- This part leads seven cables and hoses, 6 to 12 mm thick, up through the turning base joint of a robot and keeps the joint's grease away from them.
- Datum: the flat underside of the fixed base's ceiling, on the joint's axis; z up.
- Fixed base: a 60 mm bore from z = 0 to 27 with an O-ring at z = 17, and four M5 threads on a 76 mm circle, right through from z = 0 to 27, where the joint's grease can reach them.
- Turning reducer sleeve: 66 mm bore, up to z = 147.
- Turning turret: a lip seal for a 60 mm shaft at z = 148 to 156, then a 63 mm bore up to z = 168, where the cables come out.
- Motion: the turret turns 185° each way at up to 180°/s, and the cables twist with it.
- Needed: 500 a year.

The tube stands still while sleeve, seal and turret turn round it, so its outside must serve the O-ring and the lip seal alike. One diameter does both: 59.96 mm, which slides into the 60 mm bore and leaves 3 mm to the reducer's sleeve.

The bore is 54 mm. The seven cables fill about a fifth of it, so they can twist freely. That leaves a 3 mm wall, stiff enough to turn true over 173 mm.

At 180°/s the seal's lip slides at only 0.09 m/s, so plain C45 will do, without hardening. But turning leaves a fine spiral that would pump grease past the lip, so from z = 145 to 160 the tube is plunge-ground to Ra 0.2 to 0.8 µm.

A 90 mm flange, 5 mm thick, sits under the ceiling with four M5 screws, so once the base is lifted off its stand, the tube comes out downwards without touching the joint. The screws' threads run through to the grease, so the screws are set with threadlocker and sealed under their heads. It ends at z = 173, 5 mm above the turret's bore, so grease or water lying there doesn't run in. All edges are broken by up to 1 mm, for the cables. For the seal's lip that is too little: the tube goes in from below, against the lip's open side, and a 1 mm edge would leave its tip 58 mm wide where a 60 mm seal needs about 56 mm, so the lip could fold over. So the outside tapers to 56 mm over the last 5 mm, and the bore's edge there is broken by only 0.5 mm, which leaves 0.5 mm of flat end between the two. The edge where the taper starts is polished round, so that it doesn't cut the lip.

The part in CadQuery (millimetres):

```python
"""Cable tube."""

import cadquery as cq

PLAY = 0.04  # comes off every pilot
TUBE_D = 60
FLANGE_D, FLANGE = 90, 5
BORE_D = 54
EDGE = 1
SCREW_CIRCLE, SCREW_CLEAR = 76, 5.5  # M5

tube_r, flange_r, bore_r = (TUBE_D - PLAY) / 2, FLANGE_D / 2, BORE_D / 2

# the tip tapers, to lead into the seal's lip
CABLE_TUBE = [
    (bore_r + EDGE, -FLANGE),
    (flange_r - EDGE, -FLANGE),
    (flange_r, -FLANGE + EDGE),
    (flange_r, -EDGE),
    (flange_r - EDGE, 0),
    (tube_r, 0),
    (tube_r, 168),
    (28, 173),
    (27.5, 173),
    (bore_r, 172.5),
    (bore_r, -FLANGE + EDGE),
]

piece = cq.Workplane("XZ").polyline(CABLE_TUBE).close().revolve(360, (0, 0, 0), (0, 1, 0))

TUBE_CUTS = (
    cq.Workplane("XY", origin=(0, 0, -FLANGE - 0.5))
    .polarArray(SCREW_CIRCLE / 2, 45, 360, 4)
    .circle(SCREW_CLEAR / 2)
    .extrude(FLANGE + 1)
)

result = piece.cut(TUBE_CUTS)
```
